The middle body of a 55 mm square, IP65 servo motor holds the wound core and carries off its heat. Depths run from its front face, offsets from its axis. The core, 49.09 mm across, lies from 22 to 82 mm, with a notch 4 mm wide and 1 mm deep down its -x side; taped end turns, 47.1 mm across, reach 96 mm. End housings close it at 0 and 127 mm with spigots of 48.97 x 6 and 44.95 x 7 mm, M3 screws at (±23.5, ±14.5) and (±23, ±14.5), and 2 mm dowels at (14.5, -23). Four M5 x 16 cap screws at (±22.3, ±22.3) are laid in from the side and need clear corners to 18 mm deep. On top, at 110 mm and 13.5 mm across, sits a receptacle with M2.5 screws 19.8 mm apart, outside its seal; leads rise within it, and an earth screw goes there. The core reacts 3.3 N m and runs 110 K warm. We need 600 a year.

Heat and a constant square section point to 6061 extrusion, and 600 a year pays for its simple die. The raw bore is 44 mm; all fits are bored in one chucking, so both spigots and the core share an axis.

The core seat is 49 mm, a 0.09 mm shrink fit that ends on a 0.5 mm shoulder. Heat takes about 0.06 mm of it, so a hole in the side, 36 mm from the front face, takes a 3 mm key pin that reaches into the core's notch. The hole goes right through the wall, so the pin is pressed in with sealant. At 3.3 N m the pin carries 137 N, or 19 MPa in shear.

Behind the shoulder the bore is 48 mm for the end turns, then 45 mm. Had it stayed at 48 mm, the receptacle's 4.4 mm deep screw holes would break through outside the seal; now 0.7 mm remains beneath them.

The corner pockets are 25 mm long, which leaves room for a key behind the screws, and leave 2.1 mm of wall to the core seat. An 8.4 mm hole passes the leads.

The model, in CadQuery:

```python
"""Stator housing. The origin is the middle of its front face; depth runs toward -z, x is across and y up.

CORE_FRONT, CORE_REAR, KEY_AT and the first value of POWER_AT count from the motor's flange face, SHIELD_L further forward.
"""

import math
import cadquery as cq

FRAME = 55
BODY_R = 2
HALF = FRAME / 2
SHIELD_L = 14
HOUSING_L = 127
POCKET, POCKET_R, POCKET_L = 10, 4.5, 25  # corner pockets for the mounting screws
LEAD_IN = 0.5
EDGE = 0.3
PITCH = {2: 0.4, 2.5: 0.45, 3: 0.5, 4: 0.7, 5: 0.8}
TIE_X = 23
TIE_Y = 14.5
TIE_GRIP = 7
SHIELD_SCREW_X = 23.5
DOWEL_D = 2
DOWEL_AT = (14.5, -23)
DOWEL_DEPTH = 4.5
DOWEL_PLAY = 0.1
REAR_SPIGOT_L = 7
CORE_D = 49
SHEET_T = 0.5
SHEETS = 120
CORE_L = SHEETS * SHEET_T
CORE_FRONT = -36
CORE_REAR = CORE_FRONT - CORE_L
END_ROOM_D, END_ROOM_L = 48, 15.8  # round the rear end turns
CHAMBER_D = 45  # the chamber takes the rear spigot, and its wall keeps the receptacle's holes blind
KEY_D, KEY_L, KEY_AT, KEY_PRESS = 3, 4, -50, 0.02  # a pin in the side backs up the shrink fit when the housing is hot
POWER_AT = (-124, 13.5)
BASE_HOLES = 19.8
BASE_TAP_L, BASE_DRILL_L = 3.7, 4.4  # blind and flat-bottomed, since they lie outside the O-ring
LEAD_WAY_D, LEAD_WAY_X, LEAD_WAY_FLOOR = 8.4, 10, 16.5
EARTH_X = 18
EARTH_TAP_L = 6


def corners(x, y):
    return [(x, y), (-x, y), (-x, -y), (x, -y)]


TIES, SHIELD_SCREWS = corners(TIE_X, TIE_Y), corners(SHIELD_SCREW_X, TIE_Y)


def chamfered(outline):
    """A turned outline as (diameter, z), with its chamfers worked in."""
    points = []
    for k, (d, z, *size) in enumerate(outline):
        if not size:
            points.append((d, z))
            continue
        for other in (outline[k - 1], outline[(k + 1) % len(outline)]):
            share = size[0] / math.hypot((other[0] - d) / 2, other[1] - z)
            points.append((d + (other[0] - d) * share, z + (other[1] - z) * share))
    return points


def turned(outline):
    """A solid turned about z from an outline of (diameter, z)."""
    points = [(d / 2, z) for d, z in outline]
    return cq.Workplane("XZ").polyline(points).close().revolve(360, (0, 0, 0), (0, 1, 0))


def point_length(d, angle=140):
    """The height of a drill's point."""
    return d / 2 / math.tan(math.radians(angle / 2))


def drill_depth(size, depth):
    """How deep the full tap drill goes under a thread of that depth."""
    return depth + 2 * PITCH[size]


def blind_holes(places, d, depth, tapped=False, angle=140):
    """Drilled holes below the places that end in the drill's point; if tapped, d is the thread's size."""
    core, full = (d - PITCH[d], drill_depth(d, depth)) if tapped else (d, depth)
    thread = [(d, -depth), (core, -depth)] if tapped else []
    hole = turned([(0, 0), (d, 0), *thread, (core, -full), (0, -full - point_length(core, angle))]).val()
    return places.eachpoint(lambda loc: hole.moved(loc), True)


CORE_STOP = CORE_REAR + SHIELD_L
HOUSING_FRONT_BORE = [(FRAME, 0), (CORE_D, 0, LEAD_IN), (CORE_D, CORE_STOP), (END_ROOM_D, CORE_STOP, 0.15),
                      (END_ROOM_D, CORE_STOP - END_ROOM_L), (CHAMBER_D, CORE_STOP - END_ROOM_L, EDGE), (CHAMBER_D, -HOUSING_L)]
HOUSING_REAR_BORE = [(FRAME, -HOUSING_L), (CHAMBER_D, -HOUSING_L, LEAD_IN), (CHAMBER_D, REAR_SPIGOT_L - HOUSING_L)]
POWER_Z, KEY_Z = POWER_AT[0] + SHIELD_L, KEY_AT + SHIELD_L

front = cq.Workplane("XY")
rear = cq.Workplane(cq.Plane((0, 0, -HOUSING_L), (1, 0, 0), (0, 0, -1)))  # its y points down
top = cq.Workplane("ZX", origin=(0, HALF, POWER_Z))  # its x runs along the axis, its y across
side = cq.Workplane("ZY", origin=(-HALF, 0, KEY_Z))

housing = front.rect(FRAME, FRAME).extrude(-HOUSING_L).edges("|Z").fillet(BODY_R)

pockets = (
    front.pushPoints(corners(HALF, HALF))
    .rect(2 * POCKET, 2 * POCKET)
    .extrude(-POCKET_L)
    .edges("|Z")
    .fillet(POCKET_R)
)
housing = housing.cut(pockets)

bore = chamfered(HOUSING_FRONT_BORE)[1:-1] + chamfered(HOUSING_REAR_BORE)[-2:0:-1]
housing = housing.cut(turned([(0, 0), *bore, (0, -HOUSING_L)]))

housing = (
    housing
    .cut(blind_holes(front.pushPoints(SHIELD_SCREWS), 3, TIE_GRIP + 1, tapped=True))
    .cut(blind_holes(rear.pushPoints(TIES), 3, TIE_GRIP + 1, tapped=True))
    .cut(blind_holes(front.pushPoints([DOWEL_AT]), DOWEL_D + DOWEL_PLAY, DOWEL_DEPTH))
    .cut(blind_holes(rear.pushPoints([(DOWEL_AT[0], -DOWEL_AT[1])]), DOWEL_D + DOWEL_PLAY, DOWEL_DEPTH))
)

# short M2.5 threads over a flat floor
base_screws = top.center(0, POWER_AT[1]).rarray(BASE_HOLES, BASE_HOLES, 2, 2)
housing = (
    housing
    .cut(top.pushPoints([(0, LEAD_WAY_X)]).circle(LEAD_WAY_D / 2).extrude(-(HALF - LEAD_WAY_FLOOR)))
    .cut(base_screws.circle(2.5 / 2).extrude(-BASE_TAP_L))
    .cut(base_screws.circle((2.5 - PITCH[2.5]) / 2).extrude(-BASE_DRILL_L))
    .cut(blind_holes(top.pushPoints([(0, EARTH_X)]), 3, EARTH_TAP_L, tapped=True))
    .cut(side.circle((KEY_D - KEY_PRESS) / 2).extrude(-KEY_L))
)

result = housing
```
